Job: collect the torque of three planet gears and pass it to the output lever of a hip actuator, 21 N m at peak, either way. Heights are from the actuator's inner face.

The output bearing, bore 30, spans z = 7 to 14; the lever's flange must clamp its inner ring from below. The flange brings six M3 screws on radius 12, at 0, 60, 120 degrees and so on. Three hardened 4 mm pins on radius 11, at 90, 210 and 330 degrees, carry the planets and run on into the flange. The planets are 18 across and lie between z = 15.5 and 26.1, washers included. Round them stands a ring gear with a 38 mm bore, from z = 14 up. A plate closes the far side at z = 26.1, with M2 clearance holes on radius 14.8, midway between the planets. The sun gear's bearing, 7 outside and 3 wide, ends flush at z = 15.5.

It runs in grease. 6,000 a year.

Each planet pushes its pin with 21 / (3 × 0.011) = 636 N. The pin sits in 8.3 mm of metal, so the hole sees about 19 MPa on average. Aluminium can take that, but threads and pin holes leave only 1.5 to 2 mm of wall under the journal, so I choose 7075.

It is turned from bar, then milled between the posts. The journal is a tight 30.012 mm, and its foot stops at z = 7.2, 0.2 short of the bearing's end, so the flange clamps the ring and not the carrier. A 33 mm shoulder holds the ring's other side. The disc above is 36.4 mm across and clears the ring gear by 0.8 all round.

Three 6 mm posts rise to the plate and take M2 threads. On radius 14.8 they pass the planets by 1.3 mm and the ring gear by 1.2. The centre has a 6.99 mm seat for the sun's bearing with a relief below it, and stays closed underneath. The seat's mouth, at z = 15.5, has a 0.3 mm chamfer: over a sharp edge, the bearing can shave the aluminium as it is pressed in.

The model, in build123d:

```python
"""Planet carrier."""

import math
from build123d import *

PITCH = {2: 0.4, 3: 0.5, 4: 0.7, 5: 0.8}  # ISO 261 coarse
PRESS, BALL_PRESS = 0.02, 0.01  # a seat is this much under its ground pin or cup, or its ball bearing (N7); a journal (k5) half as much over
LEAD_IN = 0.3  # at the mouth of a seat
ON_FLOOR = (Align.CENTER, Align.CENTER, Align.MIN)
MAIN_BEARING = (30, 42, 7)
MAIN_BEARING_Z = 7
SUN_BEARING = (3, 7, 3)
NEEDLE_CUP = (4, 8, 8)
MODULE = 0.5
PLANET_TEETH = 34
RING_TEETH = 78
ORBIT = MODULE * (RING_TEETH - PLANET_TEETH) / 2
BEARING_NIP = 0.2  # the carrier's journal is this much shorter than its bearing, so that the lever's flange clamps the inner ring
CARRIER_D = 36.4
CARRIER_TOP = 15.5
CLAMP_D = 33
POST_R = 14.8
POST_D = 6
PLATE_Z = 26.1
PLANETS, POSTS, FLANGE_R = (90, 210, 330), (30, 150, 270), 12


def polar(r, angle, centre=(0, 0)):
    return (centre[0] + r * math.cos(math.radians(angle)), centre[1] + r * math.sin(math.radians(angle)))


DOWN, UP = (0, 0, -1), (0, 0, 1)


def hole(at, along, d, depth, **more):
    """A drilled hole; more: countersink (its diameter), ream (the finished size)."""
    return {"at": tuple(at), "along": tuple(along), "d": d, "depth": depth, **more}


def tapped(at, along, size, depth, **more):
    return hole(at, along, round(size - PITCH[size], 1), depth + 1.6 * PITCH[size], tap=size, tap_depth=depth, **more)


def lead_in(at, along, size, depth=1):
    """The countersunk mouth of a seat."""
    return hole(at, along, round(size - 0.2, 1), depth, countersink=round(size + 2 * LEAD_IN, 1))


def reamed(at, along, size, depth):
    return {**lead_in(at, along, size, depth), "ream": size}


def drilled(holes):
    """What the drills, taps, reamers and countersinks take out."""
    cuts = []
    for h in holes:
        r, top = h["d"] / 2, h.get("ream", h.get("tap", h["d"])) / 2
        wide, sink = h.get("tap_depth", h["depth"] - 0.5), h.get("countersink", 0) / 2
        mouth = [(0, -0.3), (sink, -0.3), (sink, 0), (top, sink - top)] if sink else [(0, -0.3), (top, -0.3)]
        step = [(top, wide), (r, wide)] if top > r else []
        cuts.append(Plane(h["at"], z_dir=h["along"]) * revolved([*mouth, *step, (r, h["depth"]), (0, h["depth"] + 0.6 * r)]))
    return cuts


def profile(points, radii=None, plane=Plane.XY):
    """A closed outline, with a radius at each corner."""
    with BuildSketch(plane) as sketch:
        with BuildLine():
            Polyline(*points, close=True)
        make_face()
        for point, r in zip(points, radii or ()):
            if r:
                fillet(sketch.vertices().sort_by_distance(point)[0], r)
    return sketch.sketch


def revolved(points, radii=None):
    """A section (radius, height) turned about z."""
    with BuildPart() as part:
        revolve(profile(points, radii, Plane.XZ), Axis.Z)
    return part.part


MAIN_JOURNAL = MAIN_BEARING[0] + 0.012  # m5, with retaining compound: it still grips in frost
SUN_FOOT = CARRIER_TOP - SUN_BEARING[2]
PIN_SEAT = NEEDLE_CUP[0] - PRESS
SUN_SEAT = SUN_BEARING[1] - BALL_PRESS
FLANGE_SCREWS = [polar(FLANGE_R, 60 * k) for k in range(6)]
CARRIER_FOOT = MAIN_BEARING_Z + BEARING_NIP
CARRIER_HOLES = [tapped((x, y, CARRIER_FOOT), UP, 3, CARRIER_TOP - CARRIER_FOOT + 1.1) for x, y in FLANGE_SCREWS]
PIN_HOLES = [reamed((*polar(ORBIT, a), CARRIER_TOP), DOWN, PIN_SEAT, CARRIER_TOP - CARRIER_FOOT + 1) for a in PLANETS]  # the pins are pressed down to a stop in the jig
POST_THREAD = 5.5

hub, shoulder = MAIN_JOURNAL / 2, MAIN_BEARING_Z + MAIN_BEARING[2]
with BuildPart() as carrier:
    add(revolved([(0, CARRIER_FOOT), (hub - 0.4, CARRIER_FOOT), (hub, CARRIER_FOOT + 0.4), (hub, shoulder), (CLAMP_D / 2, shoulder), (CLAMP_D / 2, shoulder + 0.3),
                  (CARRIER_D / 2, shoulder + 0.3), (CARRIER_D / 2, CARRIER_TOP), (0, CARRIER_TOP)]))
    with Locations(*[(*polar(POST_R, a), CARRIER_TOP) for a in POSTS]):
        Cylinder(POST_D / 2, PLATE_Z - CARRIER_TOP, align=ON_FLOOR)
    with Locations((0, 0, SUN_FOOT)):  # the seat of the sun's bearing, and room under the sun's tip
        Cylinder(SUN_SEAT / 2, SUN_BEARING[2], align=ON_FLOOR, mode=Mode.SUBTRACT)
        Cylinder(2.5, 2, mode=Mode.SUBTRACT)
    add(drilled([lead_in((0, 0, CARRIER_TOP), DOWN, SUN_SEAT)]), mode=Mode.SUBTRACT)  # the sun's bearing is pressed in here
    add(drilled(CARRIER_HOLES + PIN_HOLES + [tapped((*polar(POST_R, a), PLATE_Z), DOWN, 2, POST_THREAD) for a in POSTS]), mode=Mode.SUBTRACT)

result = carrier.part
```
